At the middle of a wearable pelvic frame, a waist shell is screwed to the rear bar through a gap that needs filling. Datum is the bar's M5 thread. The bar's face has two lips, 3 high and 26.1 apart, running sideways. Two curved bows of 9.53 mm plate slide between the same lips, and at the narrowest hip setting their ends come to 8 mm either side of the thread. The shell's metal key has a tongue 32 wide and 10 high, which must sit level across the filler and, when they are close, the bows. The screw clamps with about 7 kN. The filler mustn't turn as the screw is tightened. 15 a year.

The filler must be exactly as thick as the bows, or the key rocks or traps them. The surest way is to cut it from the same 9.53 plate, 7075-T6, so that any deviation in the sheet is shared.

A round sleeve would do for the screw but give the key little to sit on. A block 15 wide leaves 0.5 to each bow at the narrowest setting. At 25.5 high it fits between the lips with 0.6 to spare, so the screw can turn it by about 5° before its corners meet them and stop it. The tongue keeps its full seat even so. The block then reaches 8.3 to either side, and bows brought in to 8 push it back once the screw is eased. So the block as drawn misses the need that it mustn't turn. The laser must leave it over size in height, and its top and bottom must be milled to 26.0: with 0.1 to spare it turns less than 1° and reaches 7.6, clear of the bows. Under the 10 mm tongue it offers 10 x 15 less the hole, 126 mm², so 7 kN is 56 MPa.

The outline is laser-cut with 4 mm corners. The 5.5 hole is narrower than the plate is thick, so it is drilled to come out straight. Tumbling takes off the burrs.

The model, in OpenSCAD:

```openscad
// Brace spacer. Its hole, on the axis of the bar's M5 thread, lies at x = 0, y = 158: y counts up from the hip axes.
// z = 0 is the bar's face, and z points toward the shell.

$fn = 96;

M5_CLEAR = 5.5;
LEAD_IN = 0.5;
FRAME_T = 9.53;
FRAME_Z = 158;
BOW_W = 26;
BRACE_SPACER_W = 15;
CORNER_R = 4;

BRACE_SCREW = [0, FRAME_Z];

module brace_spacer_blank() {
    translate(BRACE_SCREW)
        difference() {
            offset(r = CORNER_R)
                square([BRACE_SPACER_W - 2 * CORNER_R, BOW_W - LEAD_IN - 2 * CORNER_R], center = true);
            circle(d = M5_CLEAR);
        }
}

linear_extrude(height = FRAME_T)
    brace_spacer_blank();
```
